- Holds two cameras, a lamp and two infrared eyes on a robot mower's nose, and keeps them dry.
- Datum: ground under the rear axle's middle; nose toward −y, z up, mm.
- Stands in a well of the outer shell: floor z 177, y −433 to −312, x ±157; screws 4.2 from below at ±78/−408 and ±112/−366.
- Roof: 3 mm thick, rear edges bevelled; its top lies at z 240 at y −326, falls 2 degrees toward the nose and, beyond x ±89, 22 degrees to each side. Six screws 4.2 from below, seats z 208, at ±66/−416, ±108/−398, ±70/−345. Between roof and housing lies a foam strip 3 × 3, squeezed to 1.8.
- Window: polycarbonate sheet 120 × 31 × 1, bonded inside.
- Behind it: lenses ø13 at x ±39, z 218; lamp x 0, z 220; eyes x ±18, z 208.
- Their bracket: screws 2.9 at ±46/−405, seat z 190.
- One 5 mm lead, with a grommet for a 12 mm hole, near 136/−386.
- Rain, sun, hose. 50,000 yearly.

A bowl with its only screwed joint at the top rim suits the foam strip: one closed line, pressed by the roof. Below it, the shell's screws end in blind bosses; the roof's rise in hollow posts, which only the roof's pressure closes at the top.

I use black polycarbonate, the window's own material, so that heat does not shear the bond between them. The opening is 110 × 23 mm, which leaves the sheet a border of 3 to 5 mm for the adhesive.

All walls lean outward as they rise, so the bowl draws upward out of its cavity; only the opening needs a slide. The front wall leans forward by 17 degrees, so rain that falls straight down misses the window; drops that do land there cling and run down it.

Six posts, 13 mm across and hollow from below, carry the roof's screws up to z 208. Two slim bosses hold the bracket at z 190. The bowl's walls are 3 mm, the posts' 2 mm.

In polycarbonate a thread-forming screw needs a hole of about 0.85 and a boss of 2.5 times its diameter; with 0.79 and 2, which suit softer plastics, the bosses may crack. So the four bosses for the shell's screws are 10.5 mm across, with holes of 3.6, and the bracket's two are 7.3 mm, with holes of 2.5. The front pair of shell bosses still stands 2.3 mm clear of the nearest posts.

CAD program (build123d, mm):

```python
"""Visor housing."""

import math
from build123d import *

SIDES = (1, -1)
DRAFT = 1.0
WALL = 3.0
# thread-forming screws 4.2 and 2.9 in polycarbonate: hole about 0.85 and boss 2.5 times the screw's diameter
BIG_PILOT = 3.6
BIG_CLEAR = 4.6
BIG_BOSS = 10.5
SMALL_PILOT = 2.5
SMALL_BOSS = 7.3
VISOR_LEAD = (136, -386)
TRAY_Z = 177
ROOF_X = 89
ROOF_Y = -326
ROOF_Z = 240
ROOF_PITCH = 2
ROOF_SLOPE = 22
HOUSING = [(84, -427), (147, -400), (148, -369), (86, -325)]
HOUSING_LEAN = 17
ROOF_SCREWS, ROOF_SEAT_Z = [(66, -416), (108, -398), (70, -345)], 208
VISOR_FOAM_GAP = 1.8
HOUSING_SCREWS = [(78, -408), (112, -366)]
WINDOW_W = 110
WINDOW_Z = (205, 228)
BAR_Z = (190, 231.5)
BAR_SCREW = (46, -405)


def tan(degrees):
    return math.tan(math.radians(degrees))


def both(half):
    """The corners of a symmetric outline, from those of its +x half."""
    return [*half, *((-x, *rest) for x, *rest in reversed(half))]


def paired(*points):
    return [(s * x, *rest) for x, *rest in points for s in SIDES]


def rect(w, l, x=0, y=0):
    return [(x + w / 2, y - l / 2), (x + w / 2, y + l / 2), (x - w / 2, y + l / 2), (x - w / 2, y - l / 2)]


def outline(corners, r, z=0, grow=0):
    """A polygon (counter-clockwise) at height z with corners of radius r, or of their own third number; grow moves its sides out, all alike or each by its own amount."""
    n, points = len(corners), [Vector(*p[:2], z) for p in corners]
    ways = [(points[(k + 1) % n] - points[k]).normalized() for k in range(n)]
    grows = grow if isinstance(grow, list) else [grow] * n
    arcs = []
    for k, p in enumerate(points):
        a, b, radius = ways[k - 1], ways[k], corners[k][2] if len(corners[k]) > 2 else r
        turn = a.cross(b).Z
        p += (a * grows[k] - b * grows[k - 1]) / turn
        half = math.acos(a.dot(b)) / 2
        if radius:
            radius = max(radius + math.copysign(1, turn) * min(grows[k], grows[k - 1]), 0.3)
        arcs.append([p - a * radius * math.tan(half), p + (b - a).normalized() * radius * (1 / math.cos(half) - 1), p + b * radius * math.tan(half)] if radius else [p])
    edges = []
    for k, arc in enumerate(arcs):
        if len(arc) > 1:
            edges.append(Edge.make_three_point_arc(*arc))
        edges.append(Edge.make_line(arc[-1], arcs[(k + 1) % n][0]))
    return Wire(edges)


def stack(corners, r, *levels):
    """A solid through one outline at several levels (z, grow)."""
    return Solid.make_loft([outline(corners, r, z, grow) for z, grow in levels], ruled=True)


def prism(corners, r, z0, z1, draft=DRAFT, grow=0):
    """An outline raised from z0 to z1, narrowing by the draft."""
    return stack(corners, r, (z0, grow), (z1, grow - abs(z1 - z0) * tan(draft)))


def turned(*profile):
    """A half section (r, z, and a corner radius if any) revolved about z."""
    return Solid.revolve(Plane.XZ * Face(outline(profile, 0)), 360, Axis.Z)


def peg(d, z0, z1, draft=0.5, at=(0, 0)):
    """A round boss or core pin, d across at z0, narrowing toward z1."""
    return Pos(*at) * turned((0, z0), (d / 2, z0), (d / 2 - abs(z1 - z0) * tan(draft), z1), (0, z1))


def rod(d, z0, z1, at=(0, 0)):
    return peg(d, z0, z1, 0, at)


def boss(at, d, top, root, draft=0.5):
    """A boss, d across at its top, that widens toward its root."""
    return peg(d, top, root, -draft, at)


def pilot(at, d, mouth, floor, seat=0.7):
    """A cored hole for a thread-forming screw or an insert: a lead-in, a straight seat, then draft."""
    way, r = math.copysign(1, floor - mouth), d / 2
    return Pos(*at) * turned((0, mouth - way), (r + 0.4, mouth - way), (r + 0.4, mouth), (r, mouth + way * 0.6), *[(r, mouth + way * seat)] * (seat > 1), (r - (abs(floor - mouth) - seat) * tan(0.55), floor), (0, floor))


def roof_below(solid, drop):
    """What lies of a solid under the visor's three facets, lowered by drop."""
    run = 120
    section = both([(ROOF_X + run, -150), (ROOF_X + run, -run * tan(ROOF_SLOPE)), (ROOF_X, 0, 30)])
    facets = Plane.XZ * Solid.extrude(Face(outline(section, 0, -200)), (0, 0, 400))
    return solid & Pos(0, ROOF_Y, ROOF_Z - drop) * Rot(ROOF_PITCH, 0, 0) * facets


def roof_trim(solid, inset):
    """What lies of a solid under the roof's facets and bevels."""
    body = roof_below(solid, inset)
    for normal in [(0, 0.62, 0.78), *((s * 0.7, 0.6, 0.66) for s in SIDES)]:  # the bevel along the rear edges
        n = Vector(normal).normalized()
        body = body.split(Plane(Vector(math.copysign(ROOF_X, n.X), ROOF_Y, ROOF_Z - 0.7) - n * inset, z_dir=n), Keep.BOTTOM)
    return body


def housing_body(inset=0):
    lean = [tan(a) for a in (15, 2, 1, 1, 1, 2, 15, HOUSING_LEAN)]
    return stack(both(HOUSING), 12, *((z, [(z - TRAY_Z) * k - inset * math.hypot(1, k) for k in lean]) for z in (TRAY_Z + inset, 245)))


def housing_wells():
    return [boss(at, 9, ROOF_SEAT_Z - WALL, TRAY_Z - 1) for at in paired(*ROOF_SCREWS)]


def window_opening(front=460):
    return Plane.XZ * prism(rect(WINDOW_W, WINDOW_Z[1] - WINDOW_Z[0], 0, sum(WINDOW_Z) / 2), 5, 425, front, -DRAFT, -0.25)


def housing_wall(depth):
    """The housing up to a rim that lies so deep under the roof's outer face."""
    return roof_trim(housing_body(), depth) - housing_body(WALL)


floor = TRAY_Z + WALL
with BuildPart() as housing:
    add(housing_wall(WALL + VISOR_FOAM_GAP) - window_opening())
    add([*(boss(at, 13, ROOF_SEAT_Z, floor - 1) for at in paired(*ROOF_SCREWS)), *(boss(at, BIG_BOSS, floor + 11, floor - 1) for at in paired(*HOUSING_SCREWS)),
         *(boss(at, SMALL_BOSS, BAR_Z[0], floor - 1) for at in paired(BAR_SCREW))])
    add([*housing_wells(), *(pilot(at, BIG_PILOT, TRAY_Z, floor + 9) for at in paired(*HOUSING_SCREWS)), *(pilot(at, SMALL_PILOT, BAR_Z[0], floor) for at in paired(BAR_SCREW)),
         rod(12, TRAY_Z - 1, floor + 1, VISOR_LEAD)], mode=Mode.SUBTRACT)
    add([rod(BIG_CLEAR, ROOF_SEAT_Z - 4, ROOF_SEAT_Z + 1, at) for at in paired(*ROOF_SCREWS)], mode=Mode.SUBTRACT)

result = housing.part
```
